Between a toy quadcopter's battery and its circuit board we need one part that closes the bay, carries the board, backs the battery contacts and catches the latch. Datum: the tops of four shell posts, 3.8 mm across, at x ±21, y ±17; the battery leaves toward +y.

- Board: underside 4.6 up, 0.8 thick, pins hanging to 2 up; four 1.7 mm screws into the posts, dowel holes of 2.1 at (15.7, -18) and (-15.7, 18).
- Battery: 33.4 wide, top 0.3 below datum, nose at y -17. Its latch, 20 wide, has a barb with its holding face at y 32.4, rising to 0.9 above datum. The lid is firm beyond x ±11.2.
- Contacts: 6 wide at x ±7, backs at y -21.25, each pushing toward -y with 3 N, 4.7 below datum.

A child may tug at the battery with 30 N. An unlatched battery should not stay in. 100,000 a year.

One ABS moulding does all four jobs, so the board, contacts and latch are located from the same piece.

It is a 1 mm frame, open in the middle to save mass, with a crossbar. Two collars on opposite posts position it. Four bosses hold the board 4.6 mm up, clear of its pins, and two 2 mm dowels locate it; the board's own screws clamp everything.

Behind the contacts a wall 7 mm deep takes their 6 N, so their solder joints do not. Cheeks at its ends brace it and centre the battery's nose.

At the tail a beam, 2.6 mm thick and up to 3.2 mm high, catches the barb by 0.9 mm. The beam is springy, and the barb could drag it down as it is released. Two feet resting on the firm part of the lid prevent that. A 30 degree ramp under the beam leads the barb in, and pushes out a battery that has not clicked. The 30 N tug still needs a pull test.

The part in CadQuery (millimetres):

```python
"""Bay roof. From its underside: it closes the battery bay, carries the board, backs the contacts and catches the latch."""

import math
import cadquery as cq

WALL, CASE_WALL = 0.9, 0.9  # of the shells and ribs, and of the small cases
DRAFT = 0.6
PLAY = 0.2  # between mouldings
CLEAR_D = 2
BOSS_D = 3.5
DOWEL_D = 2
CELL_T = 8
TAPE_T = 0.2
CELL_HEADROOM = 1.8
LATCH_T = 1.7
LATCH_CATCH_Y = 32.4
LATCH_LAND = 0.4
RAMP_ANGLE = 30
PACK_W = 33.4
PACK_Z0 = -20.5
TRAY_T = 1
PACK_H = TRAY_T + TAPE_T + CELL_T + CELL_HEADROOM + LATCH_T
PACK_Z1 = PACK_Z0 + PACK_H
ROOF_T, ROOF_BAR, CATCH_W, CATCH_H = 1, 2.5, 2.6, 3.2
CATCH_FOOT_X, CATCH_FOOT_W = 13.5, 3  # on the battery's lid, beside the latch
BAY_GAP = 0.3
RAIL_X = PACK_W / 2 + BAY_GAP
ROOF_Z = PACK_Z1 + BAY_GAP
RAMP = math.tan(math.radians(RAMP_ANGLE))
CONTACT_Y = -21.1
CONTACT_T = 0.3
BACKING_T, BACKING_H, BACKING_FLANGE, CHEEK_Y = 1.7, 7, 1.5, -11  # the roof's wall behind the contacts
PH_POST = 3.4  # JST PH
BOARD_T = 0.8
BOARD_SCREWS = [(x, y) for x in (21, -21) for y in (17, -17)]
BOARD_DOWELS, DOWEL_PLAY, POST_D, POST_GRIP = [(15.7, -18), (-15.7, 18)], 0.1, 3.8, 1.5
BOARD_TOP = ROOF_Z + ROOF_T + 1 + PH_POST
BOARD_Z = BOARD_TOP - BOARD_T


def peg(points, d, root, tip, draft=DRAFT):
    """A boss, pin or cored hole along z at each point: d across at its tip, wider toward its root."""
    length = abs(tip - root)
    cone = cq.Solid.makeCone(
        d / 2 + length * math.tan(math.radians(draft)),
        d / 2,
        length,
        cq.Vector(0, 0, root),
        cq.Vector(0, 0, math.copysign(1, tip - root)),
    ).rotate(cq.Vector(0, 0, 0), cq.Vector(0, 0, 1), 25)
    return cq.Workplane().pushPoints(points).eachpoint(lambda loc: cone.moved(loc), True)


def rib(points, length, width, root, tip, draft=DRAFT):
    """A rib or slot along z at each point: length by width at its tip, wider toward its root."""
    grow = 2 * abs(tip - root) * math.tan(math.radians(draft))
    solid = (
        cq.Workplane(origin=(0, 0, root))
        .rect(length + grow, width + grow)
        .workplane(offset=tip - root)
        .rect(length, width)
        .loft(ruled=True)
        .val()
    )
    return cq.Workplane().pushPoints(points).eachpoint(lambda loc: solid.moved(loc), True)


def lead_in(points, d, z, way, size=0.3):
    """The chamfer at the mouth z of a bore that runs on in the way +1 or -1."""
    return peg(points, d - 0.1, z, z + way * (size + 0.05), 45)


def catch_ramp():
    """Under the catch. It leads the battery in, and throws out one that has not clicked."""
    start, rear = LATCH_CATCH_Y + PLAY + LATCH_LAND, LATCH_CATCH_Y + PLAY + CATCH_W
    return (
        cq.Workplane("YZ")
        .polyline([(start, 0), (rear, 0), (rear, RAMP * (rear - start))])
        .close()
        .extrude(RAIL_X + CASE_WALL + 0.1, both=True)
    )


backing, catch, height = CONTACT_Y - CONTACT_T / 2, LATCH_CATCH_Y + PLAY, BOARD_Z - ROOF_Z
front, rear, half = backing - BACKING_T - BACKING_FLANGE, catch + CATCH_W, RAIL_X + CASE_WALL + 0.1

window = (
    cq.Workplane(origin=(0, (backing + catch) / 2, 0))
    .rect(2 * (RAIL_X - ROOF_BAR), catch - backing)
    .extrude(ROOF_T)
    .edges("|Z")
    .fillet(2)
)
bar = cq.Workplane(origin=(0, BOARD_SCREWS[0][1], 0)).rect(2 * RAIL_X, ROOF_BAR).extrude(ROOF_T)
lugs = (
    cq.Workplane()
    .pushPoints([(x - math.copysign(1, x), y) for x, y in BOARD_SCREWS])
    .slot2D(2 + POST_D + 2 * WALL + 0.4, POST_D + 2 * WALL + 0.4)
    .extrude(ROOF_T)
)
roof = (
    cq.Workplane(origin=(0, (front + rear) / 2, 0))
    .rect(2 * half, rear - front)
    .extrude(ROOF_T)
    .cut(window)
    .union(bar)
    .union(lugs)
)

# the catch takes a pull of 30 N
roof = roof.union(rib([(0, rear - CATCH_W / 2)], 2 * half - 0.1, CATCH_W - 0.1, ROOF_T, CATCH_H))
roof = roof.cut(catch_ramp())

# two feet ride on the lid, so that the barb cannot drag the springy catch down with it
heel, root = catch + LATCH_LAND, ROOF_T / 2
for x in (CATCH_FOOT_X, -CATCH_FOOT_X):
    foot = (
        cq.Workplane("YZ", origin=(x, 0, 0))
        .polyline([(catch, -BAY_GAP), (heel, -BAY_GAP), (heel + BAY_GAP + root, root), (catch, root)])
        .close()
        .extrude(CATCH_FOOT_W / 2, both=True)
    )
    roof = roof.union(foot)

roof = roof.union(rib([(0, backing - BACKING_T / 2)], 2 * RAIL_X + 1, BACKING_T - 0.1, 0, -BACKING_H))

# brace that wall, and centre the battery's nose
cheeks = [(side * (RAIL_X + CASE_WALL / 2), (backing - BACKING_T + CHEEK_Y) / 2) for side in (1, -1)]
roof = roof.union(rib(cheeks, WALL, CHEEK_Y - backing + BACKING_T + 0.6, 0, 0.5 - BACKING_H))

# two collars find the shell's posts
collars = BOARD_SCREWS[::3]
roof = (
    roof.union(peg(collars, POST_D + 2 * WALL + PLAY, 0, -POST_GRIP))
    .cut(peg(collars, POST_D + DOWEL_PLAY, -POST_GRIP, 0, 1))
    .cut(lead_in(collars, POST_D + PLAY, -POST_GRIP, 1))
)

roof = (
    roof.union(peg(BOARD_SCREWS, BOSS_D + 0.4, ROOF_T, height))
    .cut(peg(BOARD_SCREWS, CLEAR_D, height, 0))
    .union(peg(BOARD_DOWELS, DOWEL_D, ROOF_T, height + BOARD_T + 0.3))
    .union(peg(BOARD_DOWELS, DOWEL_D - 1, height + BOARD_T + 0.3, height + BOARD_T + 1.2, draft=29))
)

result = roof
```
